Three phases and earth enter our motor through this socket; 50,000 a year. Zero is the flat outside of the aluminium housing, up is outward.

The housing has a window, 9 mm along the shaft by 14.2 across, corners R3, its centre 0.3 behind the socket's. The wall there grows from 2.7 mm thick at one end of the window to 7.9 at the other. Resin is cast in from inside and may be used to hold the part. The joint must be watertight (IP65).

The plug is held by four M2 screws on a 12 x 20 rectangle, in inserts 3 mm across. Its nose needs a guided room of 6 x 11.4 with a corner cut, its rim 10.2 up. Its key needs a recess of 5.6 x 1.6, 0.5 deep, in the face it is screwed to, 10.5 from the centre toward the thin end of the wall. The four contacts have 1.4 mm shanks and 1.9 mm crimp barrels, and are pushed in from below. They sit 3 mm apart along the shaft in a zigzag, at 2.9 pitch across. Earth stands 1 mm ahead. V-0 needed; 17 A at peak.

No screws are needed to hold this part, since resin is cast behind it anyway. A skirt, 0.8 mm thick, lines the window and has two openings in each long side. Resin fills them and locks the socket. The skirt's end is cut at a slant, 2.1 to 5.8 mm deep, to stay short of the housing's bore.

The plate is 19 x 27 x 3.2 mm, large enough for the four inserts. Under it a groove 0.8 mm deep squeezes a 1 mm O-ring by 20%. The insert holes go right through the plate, but lie outside that ring. They are 2.7 mm wide, 0.3 less than the inserts, which are set hot and so melt their way into the plastic. In holes of 3 mm the inserts would not grip, and the plug could pull them out. If the inserts' maker gives another size, the holes must take it before the mould is made.

The shroud has 0.9 mm walls, a 30° lead-in and one cut corner, so the plug enters one way only. Contact holes are 0.08 mm under the shanks for a press fit. Each barrel's shoulder stops in a hollow under the plate, and the earth pin's seat is 1 mm higher.

V-0 PBT with 30% glass insulates and holds the press fits. Two slides form the openings.

The model, in CadQuery:

```python
"""Power socket. The plug is screwed to four inserts in its plate; its skirt is cast into the stator's potting."""

import math
import cadquery as cq

MOULD_DRAFT = 1
LEAD = 0.5  # corner radii; the chamfer round the plate's top is half of it
POWER_PLATE, POWER_PLATE_T, POWER_INSERTS = (19, 27), 3.2, (12, 20)
INSERT_D, INSERT_TIGHT = 3, 0.3  # the inserts are set hot, into holes that much smaller
POWER_COLLAR, POWER_COLLAR_R, POWER_FLOOR = (12.4, 17), 4, 4.7
POWER_KEY, POWER_KEY_DEPTH = (5.6, 1.6), 0.5
POWER_SHROUD, POWER_SHROUD_TOP, SHROUD_WALL, SHROUD_R = (7.8, 13.2), 10.2, 0.9, 1.2
MOUTH_LEAD, MOUTH_ANGLE = 0.4, 30  # lead-in of the shroud
WINDOW, WINDOW_R, WINDOW_SHIFT, WINDOW_PLAY, HOLLOW_DEPTH = (9, 14.2), 3, -0.3, 0.1, 2.2
LINING_T, LINING_DEPTHS = 0.8, (2.1, 5.8)  # the skirt that lines the window, at its near and far end
ANCHOR, ANCHOR_PITCH, ANCHOR_AT = (2.6, 1.2), 4.2, -1.4  # openings in that skirt, which the resin fills
SOCKET_GROOVE_W = 1.3
SOCKET_GROOVE_DEPTH = 0.8
SOCKET_LAND = 0.5
POWER_PINS, POWER_PIN_PITCH, POWER_PIN_TIGHT, EARTH_AHEAD = 4, (3, 2.9), 0.08, 1  # staggered; earth makes first and breaks last
POWER_PIN = dict(d=1.2, above=6.7, shank=1.4, shank_len=2.5, barrel=1.9, barrel_len=3.4, bore=1.1, bore_len=3)  # crimp contact for 0.5 mm2


def lean(depth, degrees):
    """What a draft takes off a side over a depth."""
    return abs(depth) * math.tan(math.radians(degrees))


def grown(size, by):
    return size[0] + 2 * by, size[1] + 2 * by


POWER_INSERT_POINTS = [(i * POWER_INSERTS[0] / 2, j * POWER_INSERTS[1] / 2) for i in (-1, 1) for j in (-1, 1)]
POWER_PIN_POINTS = [((k % 2 - 0.5) * POWER_PIN_PITCH[0], (k - (POWER_PINS - 1) / 2) * POWER_PIN_PITCH[1]) for k in range(POWER_PINS)]


def oblong(size, radius, z0, z1, degrees=0, at=(0, 0)):
    """A rounded rectangle drawn from z0 to z1, narrowing by its draft."""
    outline = cq.Sketch().rect(*size).vertices().fillet(radius)
    return cq.Workplane("XY", origin=(*at, z0)).placeSketch(outline).extrude(z1 - z0, taper=degrees)


def window(by, z0, z1, degrees=0):
    """A block with the outline of the frame's window for the power leads, that far outside it."""
    return oblong(grown(WINDOW, by), WINDOW_R + by, z0, z1, degrees, (WINDOW_SHIFT, 0))


def shroud(size, wall, floor, top):
    """The room inside a socket's shroud, with the lead-in at its mouth; one corner is cut off, so that the plug fits one way."""
    x, y, throat = size[0] / 2 - wall, size[1] / 2 - wall, top - MOUTH_LEAD / lean(1, MOUTH_ANGLE)
    corners = [(-x, -y), (x, -y), (x, y - wall), (x - wall, y), (-x, y)]
    section = cq.Wire.makePolygon([cq.Vector(*p, 0) for p in corners], close=True)
    section = section.fillet2D(LEAD, section.Vertices())
    room = (
        cq.Workplane("XY", origin=(0, 0, throat))
        .add(section.translate(cq.Vector(0, 0, throat)))
        .toPending()
        .extrude(floor - throat, taper=MOULD_DRAFT / 2)
    )
    mouth = (
        cq.Workplane("XY", origin=(0, 0, top))
        .add(section.translate(cq.Vector(0, 0, top)))
        .toPending()
        .offset2D(MOUTH_LEAD)
        .extrude(throat - top, taper=MOUTH_ANGLE)
    )
    return room.union(mouth)


def lining_end():
    """The plane in which the power socket's skirt ends, just short of the frame's bore."""
    near, far = LINING_DEPTHS
    return cq.Plane(origin=(0, 0, -(near + far) / 2), xDir=(1, 0, 0), normal=(0, far - near, WINDOW[1]))


def lining():
    """The power socket's skirt, before it is hollowed."""
    kept = cq.Workplane(lining_end()).rect(2 * WINDOW[1], 2 * WINDOW[1]).extrude(WINDOW[1])
    return window(-WINDOW_PLAY, 0, -LINING_DEPTHS[1], MOULD_DRAFT / 2).intersect(kept)


def socket_hollow():
    """The room for the contacts' barrels, inside the skirt and the plate."""
    depth = LINING_DEPTHS[1]
    hollow = window(-WINDOW_PLAY - LINING_T - lean(depth, MOULD_DRAFT / 2), -depth, HOLLOW_DEPTH, MOULD_DRAFT / 2)
    earth = (
        cq.Workplane("XY", origin=(*POWER_PIN_POINTS[-1], HOLLOW_DEPTH))
        .circle(POWER_PIN["barrel"] / 2 + WINDOW_PLAY)
        .extrude(EARTH_AHEAD)
    )
    return hollow.union(earth)


def anchors():
    """Two openings through both long sides of the skirt."""
    return (
        cq.Workplane("XY", origin=(0, 0, ANCHOR_AT))
        .pushPoints([(0, -ANCHOR_PITCH / 2), (0, ANCHOR_PITCH / 2)])
        .box(2 * WINDOW[0], *ANCHOR)
        .edges("|X")
        .fillet(LEAD / 2)
    )


def holes(diameter, points):
    return cq.Workplane("XY").pushPoints(points).circle(diameter / 2).extrude(POWER_SHROUD_TOP)


socket = (
    oblong(POWER_PLATE, LEAD, 0, POWER_PLATE_T, MOULD_DRAFT)
    .faces(">Z")
    .edges()
    .chamfer(LEAD / 2)
    .union(oblong(POWER_COLLAR, POWER_COLLAR_R, POWER_PLATE_T, POWER_FLOOR, 5 * MOULD_DRAFT))
    .union(oblong(POWER_SHROUD, SHROUD_R, POWER_FLOOR, POWER_SHROUD_TOP, MOULD_DRAFT / 2))
    .cut(shroud(POWER_SHROUD, SHROUD_WALL, POWER_FLOOR, POWER_SHROUD_TOP))
)

# skirt, hollow, the contacts' holes and the O-ring's groove
groove = window(SOCKET_LAND + SOCKET_GROOVE_W, 0, SOCKET_GROOVE_DEPTH).cut(window(SOCKET_LAND, 0, SOCKET_GROOVE_DEPTH))
socket = (
    socket.union(lining())
    .cut(socket_hollow())
    .cut(anchors())
    .cut(holes(POWER_PIN["shank"] - POWER_PIN_TIGHT, POWER_PIN_POINTS))
    .cut(groove)
    .cut(holes(INSERT_D - INSERT_TIGHT, POWER_INSERT_POINTS))
)

# recess for the plug's key
key = oblong(POWER_KEY, LEAD, POWER_PLATE_T, POWER_PLATE_T - POWER_KEY_DEPTH, MOULD_DRAFT, (0, -POWER_INSERTS[1] / 2 - LEAD))
result = socket.cut(key)
```
